- Keeps the underside of a live circuit board from touching an aluminium floor in a servo. The floor is black anodised, but a solder point can scratch through that coat.
- The floor is a flat recess, 36.4 × 16.2 mm, with 1.7 mm corner radii. Round columns of 3.0 mm radius bite into its corners, centred 17.8 mm and 7.8 mm from the recess's two centre lines.
- From floor to board is 1.5 mm. Soldered motor pins end 0.9 mm above the floor, and components need nearly all the rest.
- Supply up to 8.4 V. Inside air is warm, with vibration and a trace of grease.
- It must stay put when the cover is taken off. 5,000 a year.

At 8.4 V almost any film insulates; what counts is that a sharp solder point doesn't work through it, and that it takes little height from the components. Polyester 0.1 mm thick is tough enough to handle and leaves 0.8 mm under the motor pins.

It is bought with adhesive on one side, so it needs no fastener and stays on the floor when the cover comes off.

The outline follows the recess with 0.3 mm to spare on every side, 35.8 × 15.6 mm, and curves round the corner columns at 3.3 mm. That margin lets it be laid by hand without an edge riding up the wall. A steel-rule die cuts the whole shape in one stroke. The outline is symmetrical, so it can be turned end for end.

CAD program (build123d, mm):

```python
"""Insulating film."""

from build123d import *

SCREW_X = 17.8
SCREW_Y = 7.8
CORNER_SCREWS = [(sx * SCREW_X, sy * SCREW_Y) for sx, sy in ((1, 1), (-1, 1), (-1, -1), (1, -1))]
FILM_T = 0.1
TRAY_L, TRAY_W, TRAY_COLUMN_R, TRAY_R = 36.4, 16.2, 3.0, 1.7


def cornered_outline(length, width, column_r, corner_r):
    """A rectangle that keeps clear of the four corner screws."""
    with BuildSketch() as sketch:
        Rectangle(length, width)
        with Locations(*CORNER_SCREWS):
            Circle(column_r, mode=Mode.SUBTRACT)
        fillet(sketch.vertices().filter_by(lambda v: abs(v.X) > length / 2 - 1e-4 or abs(v.Y) > width / 2 - 1e-4), corner_r)
    return sketch.sketch


def film_outline():
    return cornered_outline(TRAY_L - 0.6, TRAY_W - 0.6, TRAY_COLUMN_R + 0.3, TRAY_R)


with BuildPart() as film:
    extrude(film_outline(), amount=FILM_T)

result = film.part
```
